A pair of bearings holds the ball screw of each platform leg. We need the piece that clamps their outer rings, carries a grease seal and centres the barrel.

Datum is the housing's upper face, where the barrel's 50 mm bore begins. The outer rings, 32 across, end 26 below it in a 32 bore; the pair may be up to 0.5 narrower than nominal. At 5 below the datum the bore opens into a recess 50.5 wide, with four M4 threads on a 40 circle in its floor. The seal, 16 × 26 × 7, runs on a 16 mm sleeve that reaches from 26 to 13 below; above that comes the 16 mm screw. A rubber buffer, 44 across, is bonded on top, its foot 3 above the datum.

The screw can pull upward with 9,500 N for a moment. Yearly need: 240.

All the faces that matter are round and share one axis, so this is a turned part, in 6061 bar.

The nose is 31.96 across and reaches down to the outer rings. The flange above it is 7.2 thick, and its underside stands 0.8 clear of the recess's floor. With a pair 0.5 too narrow, 0.3 is still open, so the screws always clamp the bearings and not the flange.

The flange is 49.8 across and rises 3 into the barrel, which it centres. The seal is pressed from below into a 26 seat, 9 deep, and so sits 2 above the bearings. An 18 bore passes the screw with 1 mm all round.

Pull goes through the four M4 screws: 9,500 / (4 × 8.8) = 270 MPa, well within class 8.8.

CAD program (CadQuery, mm):

```python
"""Bearing cover. Its nose clamps the outer rings and holds the seal; its rim centres the barrel.

z = 0 is the floor of the housing's recess, 5 below the housing's upper face.
"""

import math
import cadquery as cq

CLEVIS_TOP = 58
BOX_H = 54
PLATE_T = 14
HOUSING_H = 48
HOUSING_STEP = 2
FIXED_OD = 32
FIXED_B = 10
SEAL_OD = 26
SEAL_SEAT = 9
COVER_T = 8
COVER_GAP = 0.8
COVER_BORE = 18
COVER_PCD = 40
COVER_SINK = 5
BORE = 50
LEAD_IN = 0.5
PILOT_PLAY = 0.04
CLEAR = {3: 3.4, 4: 4.5, 5: 5.5, 6: 6.6, 10: 11}
PLATE_Z = CLEVIS_TOP + BOX_H
HOUSING_Z = PLATE_Z + PLATE_T
FIXED_Z = HOUSING_Z + HOUSING_STEP
SLEEVE_Z = FIXED_Z + 2 * FIXED_B
BARREL_Z = HOUSING_Z + HOUSING_H
COVER_SCREWS = COVER_PCD / math.sqrt(2)


def section(points):
    """Half the section of a round piece, from (diameter, height) corners."""
    return cq.Workplane("XZ").polyline([(d / 2, z) for d, z in points]).close()


COVER_NOSE, COVER_D = SLEEVE_Z - BARREL_Z + COVER_SINK, BORE - 0.2
COVER_OUTSIDE = [(FIXED_OD - PILOT_PLAY - 2 * LEAD_IN, COVER_NOSE), (FIXED_OD - PILOT_PLAY, COVER_NOSE + LEAD_IN), (FIXED_OD - PILOT_PLAY, COVER_GAP),
                 (COVER_D, COVER_GAP), (COVER_D, COVER_T - LEAD_IN), (COVER_D - 2 * LEAD_IN, COVER_T)]
COVER_INSIDE = [(COVER_BORE, COVER_T), (COVER_BORE, COVER_NOSE + SEAL_SEAT), (SEAL_OD, COVER_NOSE + SEAL_SEAT),
                (SEAL_OD, COVER_NOSE + LEAD_IN), (SEAL_OD + 2 * LEAD_IN, COVER_NOSE)]

result = (
    section(COVER_OUTSIDE + COVER_INSIDE)
    .revolve(360, (0, 0, 0), (0, 1, 0))
    .faces(">Z")
    .workplane(origin=(0, 0, COVER_T))
    .rarray(COVER_SCREWS, COVER_SCREWS, 2, 2)
    .hole(CLEAR[4], COVER_T)
)
```
